- Skeleton of a pan-tilt camera head; carries both worm drives. 120 a year, dry room.
- Datum: where the vertical pan axis crosses the tilt axis (left-right).
- Room: a cover 107 mm square inside, its ceiling 48.5 up, the edges round the ceiling rounded by 15.5.
- Two NEMA 17 steppers behind, 28.5 deep with encoder, shafts pointing forward, 20 up; one 20 right, one 23.5 left.
- Worm wheels, 32 mm: one on the pan axis 20 up, one on the tilt axis 23.5 left.
- Tilt shaft: ball bearings 24 x 5, flanges outside, 52 left and right.
- Pan hub on top: 28 mm spigot, face 46 up, M3 at ±17, ±9.
- In front, 18 forward: a plate with the worms' far bearings; M3 48 each side at 32 up and 11 down, 2 mm pins at 22 up.
- Also M3 for cover, tray and a guard, and an M4 stop screw 39 right at tilt height.
- Torque up to 2 N m an axis.

Both worm drives need a true 20 mm between worm and wheel. If one piece holds motors, tilt bearings and pan hub, that distance comes from the machine and not from assembly. So the frame is milled from a 6061 block, and the two tilt seats are reamed in line.

It is a box, open in front and below: 8 mm sides for the tilt bearings, a 6 mm roof for the hub and a 6 mm back wall for the motors. Both motors share that wall, 1.2 mm apart.

The cover sets the outside. The frame is 104 mm wide, and its back lies 23 mm behind the axis, so the motors end at 51.5 mm, 2 mm inside the cover. The wheels turn 1 mm in front of the back wall.

The motor screws are countersunk from inside, out of the wheels' way. The front edges take the bearing plate's pins and screws. The top corners are chamfered by 8 mm.

The model, in OpenSCAD:

```openscad
// Gear frame.

$fn = 96;
eps = 0.01;

// Turns that point the z axis each way
UP = [0, 0, 0];
DOWN = [180, 0, 0];
RIGHT = [0, 90, 0];
BACK = [-90, 0, 0];
FRONT = [90, 0, 0];
BOTH = [-1, 1];

PITCH = 0.5;  // M3
CLEAR = 3.4;  // M3
LEAD_IN = 0.5;
GEAR_X = 52;
GEAR_WALL = 8;
GEAR_FRONT = -18;
GEAR_BACK = 23;
GEAR_TOP = 46;
GEAR_UNDER = -16;
GEAR_T = 6;
WORM_OFFSET = 20;
WORM_X = [WORM_OFFSET, -23.5];
STEPPER_PILOT = 22;
STEPPER_SQUARE = 31;
STEPPER_HOLES = [for (a = BOTH, b = BOTH) [a * STEPPER_SQUARE / 2, b * STEPPER_SQUARE / 2]];
GUARD_SCREWS = [for (x = [14, 28]) [x, -6]];
COLLAR_X = 39;
HUB_SPIGOT = 28;
HUB_SCREWS = [for (a = BOTH, b = BOTH) [a * 17, b * 9]];
CAP_SCREW_X = 29;
TRAY_SCREWS = [for (a = BOTH) [a * 36, GEAR_BACK - GEAR_T / 2]];
WORM_PLATE_SCREWS = [for (a = BOTH, z = [32, -11]) [a * 48, z]];
WORM_PLATE_PINS = [for (a = BOTH) [a * 48, 22]];
BEARING_SEAT = 24 - 0.01;  // 6802

inner = GEAR_X - GEAR_WALL;
wall = GEAR_BACK - GEAR_T;
roof = GEAR_TOP - GEAR_T;
corner = 8;
inner_r = 5.5;

// Holes into a face that looks that way.
module drilled(spots, d, depth, way = UP) {
    for (p = spots)
        translate(p) rotate(way) translate([0, 0, -depth])
            cylinder(d = d, h = depth + eps);
}

// Blind threads, drilled three pitches deeper.
module tapped(spots, m, depth, way = UP) {
    drilled(spots, m, depth, way);
    drilled(spots, m - PITCH, depth + 3 * PITCH, way);
}

module countersunk(spots, d, top, depth, way = UP) {
    sink = (top - d) / 2;
    drilled(spots, d, depth, way);
    for (p = spots)
        translate(p) rotate(way) translate([0, 0, -sink])
            cylinder(r1 = d / 2, r2 = top / 2 + eps, h = sink + eps);
}

// An outline in x and z, extruded from the back face to the front.
module upright(back, depth) {
    translate([0, back, 0]) rotate([90, 0, 0]) linear_extrude(depth) children();
}

module outer_profile() {
    polygon([
        [-GEAR_X, GEAR_UNDER], [GEAR_X, GEAR_UNDER],
        [GEAR_X, GEAR_TOP - corner], [GEAR_X - corner, GEAR_TOP],
        [-GEAR_X + corner, GEAR_TOP], [-GEAR_X, GEAR_TOP - corner]
    ]);
}

module inner_profile() {
    hull() {
        translate([-inner, GEAR_UNDER - 1]) square([2 * inner, 1]);
        for (s = BOTH)
            translate([s * (inner - inner_r), roof - inner_r]) circle(inner_r);
    }
}

difference() {
    upright(GEAR_BACK, GEAR_BACK - GEAR_FRONT) outer_profile();
    upright(wall, wall - GEAR_FRONT + eps) inner_profile();

    drilled([for (x = WORM_X) [x, GEAR_BACK, WORM_OFFSET]], STEPPER_PILOT, GEAR_T + eps, BACK);
    countersunk([for (x = WORM_X, h = STEPPER_HOLES) [x + h[0], wall, WORM_OFFSET + h[1]]],
                CLEAR, 6.72, GEAR_T + eps, FRONT);
    drilled([[GEAR_X, 0, 0]], BEARING_SEAT, 2 * GEAR_X + eps, RIGHT);
    countersunk([[0, 0, GEAR_TOP]], HUB_SPIGOT, HUB_SPIGOT + 2 * LEAD_IN, GEAR_T + eps);
    drilled([for (p = concat(HUB_SCREWS, [for (s = BOTH) [s * CAP_SCREW_X, 0]])) [p[0], p[1], GEAR_TOP]],
            3, GEAR_T + eps);
    tapped([for (p = WORM_PLATE_SCREWS) [p[0], GEAR_FRONT, p[1]]], 3, 7.5, FRONT);
    drilled([for (p = WORM_PLATE_PINS) [p[0], GEAR_FRONT, p[1]]], 2, 7, FRONT);
    tapped([for (p = TRAY_SCREWS) [p[0], p[1], GEAR_UNDER]], 3, 8, DOWN);
    drilled([for (p = GUARD_SCREWS) [p[0], wall, p[1]]], 3, GEAR_T + eps, FRONT);
    drilled([[COLLAR_X, wall, 0]], 4, GEAR_T + eps, FRONT);
}
```
